- A fitter sets a robot's three wrist joints to zero by eye: a mark on the fixed side must line up with a 2 mm drilled dot on the turning side.
- This is the fixed mark. Three per robot, all alike, 1,500 a year.
- Each seat is flat, with two M3 threads 15 mm apart.
- On the tightest seat, a 15 mm high edge, the threads lie 5 mm from the side that faces the turning part.
- It must stay readable for years among spatter, wiping and grease.
- No load.

A mark that is cut through the metal can't wear off or be painted over, so the plate carries a notch and no printed line. It is laser cut from 1.9 mm stainless 304, which needs no coating, and tumbled to take off the burr.

The plate is 24 × 10 mm with two 3.4 mm holes 15 mm apart on its middle line. Half its width is 5 mm, so on the tightest seat its edge comes flush with the side facing the dot. The notch is in the middle of that edge: a right-angled V, about 4.2 mm wide and 2.1 mm deep. It opens toward the turning part, and its point marks the line on which the 2 mm dot must lie.

The holes' clearance lets the plate be shifted slightly before the screws are tightened, so the mark can be set to the joint's true zero.

The part in build123d (millimetres):

```python
"""Zero plate."""

from functools import cache
from build123d import *

CLEARANCE = {3: 3.4, 4: 4.5, 5: 5.5, 6: 6.6, 8: 9, 10: 11, 16: 18}
ZERO_PLATE, ZERO_T, ZERO_HOLES = (24, 10), 1.9, 15
CUT = Mode.SUBTRACT


@cache
def make_zero_plate():
    with BuildPart() as plate:
        with BuildSketch():
            RectangleRounded(*ZERO_PLATE, 1)
            with GridLocations(ZERO_HOLES, 0, 2, 1):
                Circle(CLEARANCE[3] / 2, mode=CUT)
            with Locations((0, ZERO_PLATE[1] / 2)):  # the notch that the joint's zero is read by
                Rectangle(3, 3, rotation=45, mode=CUT)
        extrude(amount=ZERO_T)
    return plate.part


result = make_zero_plate()
```
